A hand knob turns a lead screw that sets the width of a patient's pelvic frame. The screw's knob end is held by this post, which also ties the frame's two crosswise sleeves together.

- The sleeves are 38.1 mm square tubes, one above the other, with 91.9 mm between them. The post stands between them at their ends, for good. Heights are from the lower sleeve's top.
- The screw runs crosswise at 53 mm, in line with the sleeves' middle. Its plastic bearing is 16 mm high with a half-round back, and has a flange on each side of the post.
- Screw, nuts, bearing and knob come as one finished unit and must go in from the front.
- A backrest bracket covers the post's front afterwards, held by M6 screws from front to back at 9 and 74 mm.
- 100 a year.

The unit can't be threaded through a hole, because the knob and the nuts are already on the screw. The bearing therefore needs a seat that is open to the front.

The post is the same 38.1 mm square tube as the sleeves, with a 2.5 mm wall, in S235, so its faces lie flush with theirs for welding. It is sawn to 91.9 mm.

A notch 16.2 mm high is milled crosswise through both side walls and out through the front. Its half-round end is centred on the tube's axis, which puts the screw in line with the sleeves. The bearing slides in with 0.2 mm of play, and the bracket then closes the notch, so the bearing needs no screw of its own.

Two 6.6 mm holes run from front to back for the M6 screws. The upper one stays nearly 10 mm clear of the notch.

The part in FreeCAD (millimetres):

```python
"""Knob post. The left post; the lead screw is laid in from the front, and the back bracket shuts it in."""

import FreeCAD as App
import Part
from FreeCAD import Vector

TUBE_WALL = 2.5
TUBE_CORNER = 4
CLEAR = {3: 3.4, 4: 4.5, 5: 5.5, 6: 6.6, 8: 9, 10: 11}
SLEEVE, SLEEVE_Z = 38.1, (690, 820)
WIDTH_SCREW_Z = 762
BEARING_W = 16
BRACKET_BOLT_Z = (718, 783)
X, Y = Vector(1, 0, 0), Vector(0, 1, 0)


def cross_holes(shape, d, starts, way, depth):
    return shape.cut([Part.makeCylinder(d / 2, depth, p, way) for p in starts])


def rounded_bar(w, h, corner, length):
    bar = Part.makeBox(w, h, length, Vector(-w / 2, -h / 2, 0))
    uprights = [e for e in bar.Edges if abs(e.CenterOfMass.z - length / 2) < 1e-3]
    return bar.makeFillet(corner, uprights)


def box_section(w, h, wall, length):
    outer = rounded_bar(w, h, TUBE_CORNER, length)
    inner = rounded_bar(w - 2 * wall, h - 2 * wall, TUBE_CORNER - wall, length)
    return outer.cut(inner)


BEAM_POST_Z = (SLEEVE_Z[0] + SLEEVE / 2, SLEEVE_Z[1] - SLEEVE / 2)


def make_beam_post():
    post = box_section(SLEEVE, SLEEVE, TUBE_WALL, BEAM_POST_Z[1] - BEAM_POST_Z[0])
    starts = [Vector(-SLEEVE, 0, z - BEAM_POST_Z[0]) for z in BRACKET_BOLT_Z]
    return cross_holes(post, CLEAR[6], starts, X, 2 * SLEEVE)


def bearing_notch():
    """A round-bottomed notch, open at +x and running right across the post."""
    z = WIDTH_SCREW_Z - BEAM_POST_Z[0]
    r = (BEARING_W + 0.2) / 2
    x, y = SLEEVE / 2 + 2, -SLEEVE
    low, high = Vector(0, y, z - r), Vector(0, y, z + r)
    low_end, high_end = Vector(x, y, z - r), Vector(x, y, z + r)
    profile = Part.Wire([
        Part.LineSegment(low, low_end).toShape(),
        Part.LineSegment(low_end, high_end).toShape(),
        Part.LineSegment(high_end, high).toShape(),
        Part.Arc(high, Vector(-r, y, z), low).toShape(),
    ])
    return Part.Face(profile).extrude(Y * (2 * SLEEVE))


result = make_beam_post().cut(bearing_notch())
Part.show(result)
```
